The latch keeps a slack lifting hook from slipping off its eye; it carries no load, and a thumb opens it inwards. It swings on a 4 mm rivet. The inside of the hook's tip, a rounded face 7 to 9 mm thick, stops it about 28 mm from the rivet's axis. On the rivet also sits a double torsion spring, 8.2 mm in diameter and 15.6 mm wide overall, whose two legs push the latch shut from inside with about 46 N mm, and 101 N mm when open. Open, the latch must let a ring of 14 mm section pass to the hook's seat. Damp, oily use; 40,000 a year.

The spring has to sit inside the latch and push on its back, so a channel is the natural form: a back and two cheeks, folded from 1 mm S355 in a progressive die. Folding makes thin sheet stiff enough for a thumb and the 101 N mm spring.

The channel is 18.5 mm wide, 16.5 mm inside, which leaves the spring 0.9 mm of play. Each cheek has a 4.2 mm hole for the rivet, with a rounded ear of 4.2 mm radius about it.

The back runs 27.5 mm down from the rivet to meet the hook's tip. Its end has a shallow notch of 6 mm radius, 0.8 mm deep, which seats on the rounded tip. The cheeks taper to 3.5 mm deep at that end, which leaves the ring more room inside the hook when the latch is shut. When it is open, they pass either side of the hook's 12 mm shank and the back's end rests on it, so only the back takes any of the mouth from the ring. The bends have an inside radius of 0.8 mm.

The model, in CadQuery:

```python
"""Latch."""

import math

import cadquery as cq

RIVET_HOLE = 4.2
LATCH_L = 27.5
LATCH_BACK = 6
LATCH_TIP = 3.5
CHEEK_R = 4.2
LATCH_T, LATCH_W, LATCH_BEND, NOTCH_R, NOTCH_DEPTH = 1, 18.5, 0.8, 6, 0.8


def latch_cheek():
    """The latch from the side, hanging from its rivet."""
    ear_mid, ear_end = (
        (CHEEK_R * math.cos(math.radians(a)), CHEEK_R * math.sin(math.radians(a))) for a in (211 / 2, 211)
    )
    return (
        cq.Workplane("XY")
        .moveTo(CHEEK_R, 0)
        .threePointArc(ear_mid, ear_end)
        .tangentArcPoint((LATCH_BACK - LATCH_TIP, -0.8 * LATCH_L), relative=False)
        .lineTo(LATCH_BACK - LATCH_TIP, -LATCH_L)
        .lineTo(LATCH_BACK, -LATCH_L)
        .lineTo(LATCH_BACK, 0)
        .close()
    )


cheek = latch_cheek()
latch = cheek.extrude(LATCH_W / 2, both=True)
latch = latch.edges("|Y").edges(">X").fillet(LATCH_BEND + LATCH_T)

inside = (
    cq.Workplane("XY")
    .box(LATCH_L, 2 * LATCH_L, LATCH_W - 2 * LATCH_T)
    .edges("|Y")
    .fillet(LATCH_BEND)
    .translate((LATCH_BACK - LATCH_T - LATCH_L / 2, 0, 0))
)
notch = (  # seats on the hook's tip
    cq.Workplane("YZ")
    .center(NOTCH_DEPTH - NOTCH_R - LATCH_L, 0)
    .circle(NOTCH_R)
    .extrude(LATCH_L, both=True)
)
rivet = cq.Workplane("XY").circle(RIVET_HOLE / 2).extrude(LATCH_W, both=True)

result = latch.cut(inside).cut(notch).cut(rivet)
```
